This cover closes the back of an upright housing on a laboratory dosing pump, 1,500 a year. Measured from the housing's rear rim and lower edge, the housing has 2.5 mm walls, and its outline is 50 mm wide and ends at the top in a round head of 58 mm diameter, centred 113 mm up. Two bosses with 2.8 mm pilot holes stand on the centreline, 10.5 and 131 mm up, their faces 29 mm inside the rim; a motor inside, 35 mm across and centred 105 mm up, ends 0.8 mm short of the rim. The cover also carries a soft plug in which the dosing tip is parked: its neck is 6 mm across and grips a wall of up to 3 mm, it hangs 12 mm down, and its upright axis lies 21.5 mm behind the rim and 15.5 mm to the left seen from the front, with its seat 79 mm up. The inside holds 12 V wiring; the outside is splashed with dilute titrant and wiped with ethanol.

The cover has to reach two deep bosses and offer a level seat well behind the opening. I mould it in flame-retardant PC-ABS, with 2.5 mm walls and draft toward the open front.

The plain part is only 5 mm deep, which clears the motor. Its flanks and foot would drag in the mould if they were straight, so they have 0.6° of draft, 0.05 mm over that depth. Behind it stands a hump 44 mm wide and 61 mm high that reaches 29 mm behind the rim. Its roof has the 6 mm hole for the plug, and its hollow gives the plug's lower end room. This hole runs across the mould's opening, so a slide from above cores it.

Two tubular wells run forward to the bosses. Each has a 2 mm floor with a 3.9 mm hole, so a 3.5 × 9.5 screw bites 7.5 mm. The heads sit deep inside, and the wells' 7.5 mm bores widen outward for the core and the screwdriver.

If the cover only butted against the rim, splashed titrant could creep through that joint to the wiring. So a lip along both flanks and round the head, 1.2 mm thick, reaches 2 mm past the rim. I set it 0.25 mm inside the line of the housing's 2.5 mm walls: their own draft takes 0.05 mm of that, and 0.2 mm stays clear. The foot's joint faces down, and has no lip.

The cover's own walls are in line with the housing's, so the lip rises from the cover's back, and is joined to these walls as far as the rim. Together they are 3.95 mm thick there, so the first mouldings must be looked over for sink marks on the flanks and head.

The model, in OpenSCAD:

```openscad
// Tower cover. x = 0 is the centreline; y grows to the rear, with the housing's rim at y = 77;
// z grows upward, with the housing's lower edge at z = 160.

$fn = 96;
eps = 0.01;

DRAFT = 0.6;
COVER_WALL = 2.5;
WELL_D = 7.5;
DOCK_Z = 160;
VALVE_Z = 273;
TOWER_HALF = 25;
HEAD_R = 29;
TOWER_Y = [77, 82];
HUMP_HALF = 22;
HUMP_Y = 106;
HUMP_Z = [178, 239];
TIP_REST_AT = [-15.5, 98.5];
TIP_REST_D = 6;
VALVE_MOTOR_Y = 48;
COVER_SCREWS = [[0, 291], [0, 170.5]];
SCREW_D = 3.9;
LIP_T = 1.2;
LIP_REACH = 2;
LIP_GAP = 0.25;  // the housing's draft takes 0.05 of it

function slope(degrees) = tan(degrees);

function unit(v) = v / norm(v);

// The arc of radius r that rounds corner p between its neighbours a and b, counterclockwise.
function corner(a, p, b, r) =
    let (
        u = unit(a - p),
        v = unit(b - p),
        half = acos(u * v) / 2,
        centre = p + unit(u + v) * r / sin(half),
        start = p + u * r / tan(half) - centre,
        from = atan2(start.y, start.x),
        steps = ceil($fn / 4)
    )
    [for (i = [0:steps])
        let (angle = from + (180 - 2 * half) * i / steps)
        centre + r * [cos(angle), sin(angle)]];

function flat(p) = [p[0], p[1]];

// A face inside counterclockwise (u, v) corners; a third number rounds that corner.
module outline(points) {
    n = len(points);
    polygon([for (i = [0:n - 1])
        each len(points[i]) > 2
            ? corner(flat(points[(i + n - 1) % n]), flat(points[i]),
                     flat(points[(i + 1) % n]), points[i][2])
            : [points[i]]]);
}

// A boss or hole along Y at (x, z): d across at its tip, widening toward its root.
module rearward(d, at, tip, root, draft = DRAFT) {
    length = root - tip;
    translate([at[0], tip, at[1]])
        rotate([-90, 0, 0])
            cylinder(h = length, r1 = d / 2, r2 = d / 2 + length * slope(draft));
}

// A side view, read (y, z), drawn out both ways.
module across(reach = 50) {
    rotate([90, 0, 90])
        linear_extrude(2 * reach, center = true)
            children();
}

// An (r, y) profile turned about the round head's axis, at height VALVE_Z.
module about_valve() {
    translate([0, 0, VALVE_Z])
        rotate([-90, 0, 0])
            rotate_extrude($fn = 180)
                children();
}

module hump(inset) {
    front = TOWER_Y[0] - inset;
    rear = TOWER_Y[1] - inset;
    back = HUMP_Y - inset;
    low = HUMP_Z[0] + inset;
    top = HUMP_Z[1] - inset;
    front_half = HUMP_HALF - inset - (front - rear) * slope(DRAFT);
    back_half = HUMP_HALF - inset - (back - rear) * slope(DRAFT);

    intersection() {
        translate([0, 0, 150])
            linear_extrude(100)
                polygon([[-front_half, front], [front_half, front],
                         [back_half, back], [-back_half, back]]);
        across()
            outline([[front, low], [back, low + 1, 20 - inset],
                     [back, top, 3 - inset], [front, top + 0.5]]);
    }
}

module tower_cover_body(inset) {
    front = TOWER_Y[0] - inset;
    rear = TOWER_Y[1] - inset;
    r = HEAD_R - inset;
    half = TOWER_HALF - inset;
    floor_z = DOCK_Z + inset;
    fall = (rear - front) * slope(DRAFT);

    intersection() {
        translate([0, 0, 150])
            linear_extrude(VALVE_Z - 150)
                outline([[-half, front], [half, front],
                         [half - fall, rear, 3 - inset], [fall - half, rear, 3 - inset]]);
        across()
            polygon([[front, floor_z], [rear, floor_z + fall],
                     [rear, VALVE_Z + 1], [front, VALVE_Z + 1]]);
    }
    about_valve()
        outline([[0, front], [r, front],
                 [r - 0.1, rear + 0.5, 3.5 - inset], [0, rear + 0.5]]);
    hump(inset);
}

// The housing's outline from y[0] to y[1], drawn in by inset at the rim and drafted from there.
module housing_outline(y, inset, draft, drop = 0) {
    a = inset + (y[0] - TOWER_Y[0]) * slope(draft);
    b = inset + (y[1] - TOWER_Y[0]) * slope(draft);

    intersection() {
        translate([0, 0, 150])
            linear_extrude(VALVE_Z - 150)
                polygon([[a - TOWER_HALF, y[0]], [TOWER_HALF - a, y[0]],
                         [TOWER_HALF - b, y[1]], [b - TOWER_HALF, y[1]]]);
        across()
            polygon([[y[0], DOCK_Z + a - drop], [y[1], DOCK_Z + b - drop],
                     [y[1], VALVE_Z + 1], [y[0], VALVE_Z + 1]]);
    }
    about_valve()
        polygon([[0, y[0]], [HEAD_R - a, y[0]], [HEAD_R - b, y[1]], [0, y[1]]]);
}

// It keeps splashes out of the joint: clear of the housing's walls, and behind the rim joined to the cover's own.
module lip() {
    inset = COVER_WALL + LIP_GAP;
    tip = TOWER_Y[0] - LIP_REACH;
    back = TOWER_Y[1] - 1;

    difference() {
        union() {
            housing_outline([tip, back], inset, -DRAFT);
            housing_outline([TOWER_Y[0], back], COVER_WALL - 0.5, 0);
        }
        housing_outline([tip - 1, back + 1], inset + LIP_T, DRAFT, 5);  // dropped, so that the foot has no lip
    }
}

module cover_wells(grow) {
    for (at = COVER_SCREWS)
        rearward(WELL_D + 2 * grow, at, VALVE_MOTOR_Y + 2 - grow,
                 grow == 0 ? HUMP_Y : TOWER_Y[1] - 1);
}

module tip_rest_hole() {
    translate([TIP_REST_AT[0], TIP_REST_AT[1], HUMP_Z[1] - 3])
        cylinder(h = 43, d = TIP_REST_D);
}

module tower_cover() {
    difference() {
        union() {
            difference() {
                tower_cover_body(0);
                tower_cover_body(COVER_WALL);
            }
            cover_wells(2);
            lip();
        }
        cover_wells(0);
        for (at = COVER_SCREWS)
            rearward(SCREW_D, at, VALVE_MOTOR_Y - eps, VALVE_MOTOR_Y + 3, 0);
        tip_rest_hole();
    }
}

tower_cover();
```
